Main fore-and-aft member of a robot's welded chassis, one on each side. Distances are from its front end.

- Front end: butts against a 30 mm square cross tube.
- Inner side: two 30 mm square cross rails, centred at 586.5 and 676.5. The second closes the frame's rear.
- Outer side: a 30 mm square stub at 243.5.
- Underneath: a 3 mm floor plate. On top: a battery tray, centred at 163.5, and a 90 mm long steel plate, centred at 420.5, that holds a drive's spring.
- At 491 a 25 mm square cross tube lies on top. The M8 bolt that holds it passes vertically through the rail, inside a 12 mm steel tube that takes its clamping force.
- Load: at worst 420 N midway between castors at 23.5 and 598.5.
- 600 a year, for damp indoor floors.

The rails that it meets are 30 mm high and welded to it, so I use S235 square tube, 30 x 30 x 2, sawn and drilled. Its length of 691.5 mm ends flush with the rear cross rail: 676.5 + 15.

With 420 N in the middle of a 575 mm span, the bending moment is 420 x 575 / 4 = 60 N m. That is about 33 MPa in the tube, far below the steel's yield of 235 MPa, even with no help from the floor plate.

The only holes are a pair of 12.2 mm, through the upper and lower walls at 491. They let the 12 mm crush tube slide in with 0.2 mm of play before it is welded. They lie near the rear castor, where the moment is about 0.37 of its peak.

The part in build123d (millimetres):

```python
"""Long rail. Its front end is z = 0, it runs back along z, and x points up.
UP, BACK, POST_X, SOCKET_X, MAST_X, RAIL_START and RAIL_END go by the robot's axes instead: x back, z up."""

from build123d import *

SIDES = (-1, 1)  # toward -x and toward +x
UP = (0, 0, 1)
BACK = (1, 0, 0)
POST = 25
POST_X = -518
SOCKET_X = POST_X - 0.5
MAST_X = 128  # midway between the two cross rails on the inner side
RAIL = 30
RAIL_WALL = 2
RAIL_START = SOCKET_X + RAIL / 2
CRUSH_D = 12
MAST_PITCH = 90
RAIL_END = MAST_X + MAST_PITCH / 2 + RAIL / 2


def at(x, y, z, way=UP, toward=None):
    """The place whose z axis points along way, and whose x axis points toward."""
    return Plane((x, y, z), toward or ((0, 1, 0) if way[0] else (1, 0, 0)), way).location


def drill(d, places, reach=60):
    """Holes in the part being built, reaching to both sides of each place."""
    with Locations(*places):
        Cylinder(d / 2, 2 * reach, mode=Mode.SUBTRACT)


def box_tube(size, wall, length, near=(), far=()):
    """Square tube from z = 0, with holes (diameter, z) in its wall at -x and in that at +x."""
    with BuildPart() as tube:
        with BuildSketch():
            RectangleRounded(size, size, 2 * wall)
            RectangleRounded(size - 2 * wall, size - 2 * wall, wall, mode=Mode.SUBTRACT)
        extrude(amount=length)
        for side, holes in zip(SIDES, (near, far)):
            for d, z in holes:
                drill(d, [at(side * size / 2, 0, z, BACK)], 2 * wall)
    return tube.part


holes = [(CRUSH_D + 0.2, -POST / 2 - RAIL_START)]

result = box_tube(RAIL, RAIL_WALL, RAIL_END - RAIL_START, holes, holes)
```
